The side brush of a cleaning robot turns on a gear with its own spindle, driven by a worm. Please design gear and spindle as follows.

Positions are along the spindle, from the gear's mid-plane, positive toward the brush.

- Worm: single start, right-handed, module 0.6, pitch diameter 6 mm, at right angles, 17.4 mm from the gear's axis. Reduction 48:1.
- Bearings: plain bores of 6.15 mm in nylon from 2.4 to 7.5 on both sides. Their inner ends take thrust.
- The gear's room: 15.6 mm radius, 4.2 mm to each side.
- The spindle passes a 7 mm hole in the robot's belly at 12.5 to 15.
- Brush hub: bore 5.8 mm with flats 4.6 mm apart, from 15.6 to 19.3. A 2.2 mm thread-forming screw enters the spindle's end by 5 mm.
- 140 rpm; 0.017 N m rated, 0.078 N m at standstill; greased.
- 200,000 a year.

A worm slides along its wheel, so the teeth need a material with low friction. Acetal has that, runs in nylon bores and takes the screw's thread, so gear and spindle are moulded in one.

The 48 teeth are 4 mm wide and lie at the worm's lead angle, 5.7°. At standstill each sees 0.078 / 0.0144 = 5.4 N, about 5.5 MPa at the root. Because the teeth lean, each mould half can form one flank and the mould opens straight.

The web is recessed from both sides to 2 mm, matching the rim, so the wheel shrinks evenly. The hub is 4.4 mm long and leaves 0.2 mm to each thrust face.

The journals start at 5.94 mm and taper slightly for release. Two flats, 4.5 mm apart, take the brush's torque at about 10 MPa of edge pressure. A 3 mm core runs up to 12.5 to avoid a thick shaft, and the screw's narrower hole begins beyond it.

The model, in CadQuery:

```python
"""Brush gear."""

import math
import cadquery as cq

DRAFT = 0.6
SMALL_PILOT = 1.7
MODULE, PRESSURE_ANGLE, BACKLASH = 0.6, 20, 0.07  # backlash comes off each wheel
WORM_PITCH_D = 6
BRUSH_STARTS = 1
BRUSH_TEETH = 48
WORM_WHEEL_W = 4
SHAFT_D = 6
SHAFT_FLATS = 4.5
SPINDLE_CORE = 12.5
BRUSH_Z = 59.8
BRUSH_SEAT = 3.5
BRUSH_DRIVE_Z = 44


def polar(r, angle):
    return r * math.cos(math.radians(angle)), r * math.sin(math.radians(angle))


def turned(corners):
    """A profile of (r, z) revolved about z."""
    return cq.Workplane("XZ").polyline(corners).close().revolve(360, (0, 0), (0, 1))


def pilot(d, z0, z1):
    """A cored hole for a thread-forming screw, with a lead-in at z0."""
    way, r = math.copysign(1, z1 - z0), d / 2
    return turned([(0, z0 - way), (r + 0.3, z0 - way), (r + 0.3, z0), (r, z0 + 0.4 * way), (r - abs(z1 - z0) * math.tan(math.radians(0.5)), z1), (0, z1)])


def pitch_r(teeth):
    return MODULE * teeth / 2


def gear_outline(plane, teeth):
    """Involute teeth, the first on +x."""
    pitch, angle = pitch_r(teeth), math.radians(PRESSURE_ANGLE)
    base, root, tip = pitch * math.cos(angle), pitch - 1.25 * MODULE, pitch + MODULE
    thick = MODULE * math.pi / 2 - BACKLASH

    def half(r):
        return math.degrees(thick / (2 * pitch) + math.tan(angle) - angle - math.tan(math.acos(base / r)) + math.acos(base / r))

    middle, step = (root + tip) / 2, 360 / teeth
    outline = plane.moveTo(*polar(root, -half(root)))
    for at in (k * step for k in range(teeth)):
        outline = (
            outline.threePointArc(polar(middle, at - half(middle)), polar(tip, at - half(tip)))
            .lineTo(*polar(tip, at + half(tip)))
            .threePointArc(polar(middle, at + half(middle)), polar(root, at + half(root)))
            .lineTo(*polar(root, at + step - half(root)))
        )
    return outline.close()


def helix_twist(teeth, starts):
    """How far the teeth of a worm's wheel turn across its width: they lie at the worm's lead angle."""
    return math.degrees(WORM_WHEEL_W * starts * MODULE / WORM_PITCH_D / pitch_r(teeth))


def helical_teeth(teeth, starts):
    """A worm's wheel about z = 0, right-handed."""
    twist = helix_twist(teeth, starts)
    plane = cq.Workplane("XY").transformed(rotate=(0, 0, -twist / 2), offset=(0, 0, -WORM_WHEEL_W / 2))
    return gear_outline(plane, teeth).twistExtrude(WORM_WHEEL_W, twist)


r, root, seat = SHAFT_D / 2 - 0.03, pitch_r(BRUSH_TEETH) - 1.25 * MODULE, BRUSH_Z - BRUSH_DRIVE_Z - 0.3
end = seat + 0.3 + BRUSH_SEAT

gear = helical_teeth(BRUSH_TEETH, BRUSH_STARTS)
for s in (-1, 1):
    gear = gear.cut(turned([(5, 3 * s), (5.2, s), (root - 2, s), (root - 1.8, 3 * s)]))

shaft = turned([(0, -7.5), (r - 0.35, -7.5), (r - 0.05, -7.2), (r, -2.2), (4.4, -2.2), (4.4, 2.2), (r, 2.2), (r - 0.13, seat), (0, seat)])
flats = cq.Workplane("XY", origin=(0, 0, seat)).rect(SHAFT_FLATS, 2 * r + 1).extrude(end - seat, taper=DRAFT)
drive = cq.Workplane("XY", origin=(0, 0, seat)).circle(r - 0.13).extrude(end - seat, taper=DRAFT).intersect(flats)
gear = gear.union(shaft).union(drive)

core = cq.Workplane("XY", origin=(0, 0, -8)).circle(3 / 2).extrude(SPINDLE_CORE + 8, taper=DRAFT)
gear = gear.cut(core).cut(pilot(SMALL_PILOT, end, SPINDLE_CORE - 1))

result = gear
```
